- Hangs under the front of a pool robot and carries the inner ends of two brush halves that turn on one axis.
- Datum: the brush axis, on the robot's centre plane.
- It fixes to a flat, level surface 61.7 mm above the axis, which runs from 3 mm ahead of the axis to 29 mm behind. Two 3.5 mm thread-forming screws come down through it, 4.6 and 21.6 mm behind the axis, and reach 10 mm below it.
- Each brush core starts 5 mm from the centre plane, with a bore of 12.25 mm at its mouth, which narrows by 0.52° a side and is free for 15 mm or more.
- The brushes sweep 46 mm radius, so within that only the 10 mm between them is free.
- 130 rpm in sandy water, no grease.
- Worst load: 40 N across the axis, when the robot is set down on its nose.
- 40,000 a year.

The two stubs are bearings that run wet, so the whole piece is acetal. They are 12 mm in diameter at the shoulders and enter each core by 12 mm. They narrow as the bores do, which leaves 0.3 mm of play all along. Shoulders of 15 mm, 4.6 mm from the middle, keep the cores off the plate.

Between the brushes there is only room for a thin plate. It is 3.6 mm thick, 29 mm long at the top and 25 mm at the axis. A load of 40 N, 62 mm below the seat, gives 2.5 N m. On 3.6 × 29 mm that is about 5 MPa.

Sideways the plate is weak, so a flange 22 mm wide lies against the seat, above the brushes' reach. Two bosses, 13 mm deep, take the screws.

The stubs are hollow, with walls a little over 2 mm, so that they stay round as they cool. The mould parts in the plate's middle, and one slide carries the pins for the screw holes.

The model, in CadQuery:

```python
"""Brush support. The origin is the robot's, on the floor midway between its axles; the front faces -y, and z points up.
The brush axis lies along x, at y = -175.6 and z = 43.3."""

import math
import cadquery as cq

WALL = 2.5
DRAFT = 0.7
LEAST_DRAFT = 0.52
PILOT = {2.9: 2.3, 3.5: 2.8, 4.2: 3.3}
BOSS = {2.9: 6.0, 3.5: 7.2, 4.2: 8.4}
AXLE_Y, AXLE_Z = 145, 69
MODULE = 2
RING_TEETH = 52
PINION_TEETH = 12
MESH = MODULE * (RING_TEETH - PINION_TEETH) / 2
BRUSH_DIP = 40
BRUSH_X = 5
BRUSH_Y, BRUSH_Z = -AXLE_Y - MESH * math.cos(math.radians(BRUSH_DIP)), AXLE_Z - MESH * math.sin(math.radians(BRUSH_DIP))
TUB_WALL = 3
HOOD_Z = 108
SUPPORT_SCREW_Y = (-171, -154)

STUB_D = 12

top = HOOD_Z - TUB_WALL
plate = [(SUPPORT_SCREW_Y[0] - 7, top), (BRUSH_Y - 11, BRUSH_Z - 11), (BRUSH_Y + 13, BRUSH_Z - 11), (SUPPORT_SCREW_Y[1] + 5, top)]
outline = cq.Sketch().polygon([*plate, plate[0]]).vertices("<Y").fillet(10)
screws = [(0, y) for y in SUPPORT_SCREW_Y]

part = cq.Workplane("YZ").placeSketch(outline).extrude(1.8, both=True, taper=DRAFT)
part = part.union(cq.Workplane("XY", origin=(0, 0, top)).pushPoints(screws).circle(BOSS[3.5] / 2).extrude(-13))
part = part.union(
    cq.Workplane("YZ", origin=(0, (plate[0][0] + plate[-1][0]) / 2, top - WALL / 2))
    .rect(plate[-1][0] - plate[0][0], WALL)
    .extrude(11, both=True, taper=0.55)
)

brush_axis = cq.Workplane("YZ", origin=(0, BRUSH_Y, BRUSH_Z))
part = part.union(brush_axis.circle(15 / 2).extrude(BRUSH_X - 0.4, both=True, taper=DRAFT))
part = part.union(brush_axis.circle((STUB_D + 0.05) / 2).extrude(BRUSH_X + 12, both=True, taper=LEAST_DRAFT))
part = part.cut(brush_axis.circle(7 / 2).extrude(20, both=True, taper=-DRAFT))

# Cored holes for thread-forming screws.
pilots = (
    cq.Workplane("XY", origin=(0, 0, top))
    .pushPoints(screws)
    .circle((PILOT[3.5] + 0.1) / 2)
    .extrude(-11, taper=LEAST_DRAFT)
)
result = part.cut(pilots)
```
